- Pushes the strip of staples to the nose of a stapler's magazine, down to the last one.
- Datum: the rear pin's axis. Distances run forwards, heights from the axis.
- Track: 9.6 mm wide, floor at -3.5 mm, nose wall at 68.6 mm. Staples are 9.3 mm wide and 4.8 mm high.
- Two lips rise from the floor at 45° towards the middle, 1.6 mm apart at their lower edges, which end at -2.3 mm. They can hold the pusher down.
- Two 3 mm pins cross the track: one on the datum, one at 8.5 mm. The second rises 1 mm during each stroke.
- With the pusher back against the second pin, at least 50 mm of track must be free.
- Above: a roof at 5.8 mm, 8.3 mm wide inside.
- Feed spring: 4.2 mm outside, 14 mm free length, its axis at 3.65 mm and its front end hooked at 65 mm. It pulls with 0.3 to 2 N.
- An empty magazine must not jam the driver blade.
- Yearly need: 500,000.

The spring is hooked near the nose, so it must pull on something well behind the pusher's face. That decides the shape. The material is acetal, which slides on steel without grease.

- **Body:** 7.1 mm long with a staple's section, so it bears on both legs of the last staple. It leaves 51.5 mm of track.
- **Tail:** a frame reaches back over both pins to a bar 19 mm behind the face. With the pusher at the nose the spring is still 15.5 mm long, just over its free length. The tail's underside clears the risen pin by about 0.3 mm.
- **Shoe:** the spring pulls high up and would tip the pusher. A dovetail foot under the two lips holds it down, and runs on below the pins to 17.5 mm from the face.
- **Front edge:** a chamfer of 0.55 x 0.7 mm lets the blade push the pusher back when no staple is left.

The mould opens along the track, with 0.55° of draft, and the body is cored like a staple.

CAD program (FreeCAD, mm):

```python
"""Pusher. x = 0 is its front face and x runs backwards; z = 0 is the height of the rear pin's axis.

The handle pin is the one 8.5 mm ahead of the rear pin; the rails are the two lips on the track's floor.
"""

import math

import FreeCAD as App
import Part
from FreeCAD import Vector

CROWN = 9.3
LEG = 4.8
PIN_D = 3
REAR_X = 8.5
MAG_T = 0.6
MAG_Z = -4.1
MAG_FLOOR = MAG_Z + MAG_T
NOSE_X = -68.6
TRACK = 51.5  # free length for 100 staples, with the pusher back against the handle pin
PUSHER_L, PUSHER_NOSE = -REAR_X - PIN_D / 2 - NOSE_X - TRACK, (0.55, 0.7)  # the chamfer lets the blade push it aside in an empty magazine
PUSHER_WALL, PUSHER_PLAY, PUSHER_DRAFT = 1.1, 0.1, 0.55
TAIL_L, TAIL_YS, TAIL_TS, RISER_X, FEED_Z = 19, (2.25, 3.5), (2.7, 0.9), 1.5, 3.65  # half widths inside and outside; depths at root and end
TAIL_ZS = (4.05, FEED_Z)  # centres at root and end; the root clears the handle pin, which rises 1 in the clamping magazine
DOVETAIL = (0.55, 1.3, 0.4)  # half widths of stem and foot, height of the foot
SHOE_L, SHOE_TOP = 17.5, -1.8  # runs under the rails and both pins, so that the spring's pull on the tail cannot cock the pusher
FEED_SPRING = dict(wire=0.3, outer=4.2, active_coils=40, free_length=14, initial_tension=0.2)  # free length between tab and bar; 0.3 N at the last staple, 2 N at 100


def symmetric(x, *points):
    """The right half of a section at x, from the bottom up, with its mirror image."""
    outline = [*points, *((-y, z) for y, z in reversed(points))]
    return Part.makePolygon([Vector(x, y, z) for y, z in [*outline, outline[0]]])


def drafted(section, length, draft=PUSHER_DRAFT):
    """A section drawn along x, narrowing by the draft angle."""
    inset = abs(length) * math.tan(math.radians(draft))
    end = section.makeOffset2D(-inset, join=2).translated(Vector(length, 0, 0))
    return Part.makeLoft([section, end], True)


top, foot, half, (gap, tail), (stem, toe, sole) = MAG_FLOOR + LEG - PUSHER_PLAY, MAG_FLOOR + PUSHER_PLAY, CROWN / 2, TAIL_YS, DOVETAIL
roof, leg, shoe = top - PUSHER_WALL, half - PUSHER_WALL, toe + PUSHER_PLAY

# the staple's section, and a dovetail under the rails
pusher = drafted(
    symmetric(
        PUSHER_L,
        (toe, foot), (toe, foot + sole), (stem, foot + sole + toe - stem), (stem, roof), (leg, roof), (leg, foot), (half, foot), (half, top),
    ),
    -PUSHER_L,
)
nose = Part.Face(
    Part.makePolygon(
        [
            Vector(0, -30, top - PUSHER_NOSE[1]),
            Vector(PUSHER_NOSE[0], -30, top),
            Vector(0, -30, top),
            Vector(0, -30, top - PUSHER_NOSE[1]),
        ]
    )
).extrude(Vector(0, 60, 0))
pusher = pusher.cut(nose)

# shoe
pusher = pusher.fuse(
    drafted(
        symmetric(
            PUSHER_L,
            (shoe, foot), (shoe, foot + sole), (stem, foot + sole + shoe - stem), (stem, SHOE_TOP),
        ),
        SHOE_L - PUSHER_L,
    )
)

# risers
riser_top = TAIL_ZS[0] + TAIL_TS[0] / 2
pusher = pusher.fuse(
    drafted(symmetric(PUSHER_L, (tail, top - 0.5), (tail, riser_top)), RISER_X - PUSHER_L)
)

# the tail reaches over both pins; its bar carries the feed spring
root, end = (
    symmetric(x, (y, z - t / 2), (y, z + t / 2))
    for x, y, z, t in zip((PUSHER_L, TAIL_L + PUSHER_WALL), (tail, tail - 0.15), TAIL_ZS, TAIL_TS)
)
pusher = pusher.fuse(Part.makeLoft([root, end], True))
slot_z = FEED_Z - FEED_SPRING["outer"] / 2
slot = symmetric(TAIL_L, (gap, slot_z), (gap, slot_z + 5))
pusher = pusher.cut(drafted(slot, -TAIL_L, -PUSHER_DRAFT))

result = pusher.removeSplitter()
Part.show(result)
```
